Inside the torso of a large outdoor figure, an electrical junction box needs a place to stand. Two parallel steel box sections run there, 80 mm wide, 600 mm apart between centres, with level tops. The box goes midway between them.

The box is 200 mm along the sections and 150 mm across. It has four M5 x 10 bolts at ±114 mm along and ±55 mm across, through feet 4 mm thick, and its cable glands point across, toward the sections. Box and contents weigh about 1 kg, but allow for a fitter leaning on the support with 200 N.

The fitter comes from a flap in the belly below and has to reach the glands from there. Condensation must not stand under the box. Twelve a year.

A flat plate across both sections does this with no bends: S235, 6 mm, laser-cut and tapped M5. The bolts reach 6 mm past the box's feet, so they use the full thickness.

The plate is 640 mm long, so each end laps 60 mm onto its section and leaves 20 mm of the top free for the weld. At 270 mm wide it takes the bolt pattern with 21 mm to spare at either side.

A window of 170 x 500 mm leaves two strips, 50 mm wide, under the box's feet. Through it a hand gets from below to the glands, and water drops away. It also takes out 3.9 of 8.1 kg. With 200 N at the middle of the 520 mm span, the two strips together see 26 N m, which is 43 MPa.

CAD program (build123d, mm):

```python
"""Junction shelf."""

from build123d import *

PLATE_CORNER = 20
CHORD_Y = 300
JUNCTION_SHELF = (270, 6)
JUNCTION_WINDOW = (170, 500)
BOX_FEET = (228, 110)
BOLTS = {"Leg bolt": (20, 35), "Flange bolt": (16, 40), "Neck bolt": (16, 35), "Head bearing bolt": (14, 30), "Mid flange bolt": (12, 20), "Head flange bolt": (10, 20),
         "Small crank bolt": (8, 25), "Shelf bolt": (8, 25), "Gearmotor bolt": (6, 12), "Earth stud": (6, 10), "Box bolt": (5, 10)}  # ISO 4017, grade 8.8


def corners(across, along):
    return [(i * across / 2, j * along / 2) for i in (-1, 1) for j in (-1, 1)]


def holes(places, d):
    """Round holes in the sketch at hand."""
    with Locations(*places):
        Circle(d / 2, mode=Mode.SUBTRACT)


size = (JUNCTION_SHELF[0], 2 * CHORD_Y + 40, JUNCTION_SHELF[1])
places = corners(*BOX_FEET)
d = BOLTS["Box bolt"][0]
window = JUNCTION_WINDOW
pilots = ()
pilot_d = 0

with BuildPart() as plate:
    with BuildSketch():
        RectangleRounded(size[0], size[1], min(PLATE_CORNER, size[1] / 10))
        for points, hole in ((places, d), (pilots, pilot_d)):
            if points:
                holes(points, hole)
        if isinstance(window, tuple):
            RectangleRounded(*window, 2 * PLATE_CORNER, mode=Mode.SUBTRACT)
        elif window:
            holes([(0, 0)], window)
    extrude(amount=size[2])

result = plate.part
```
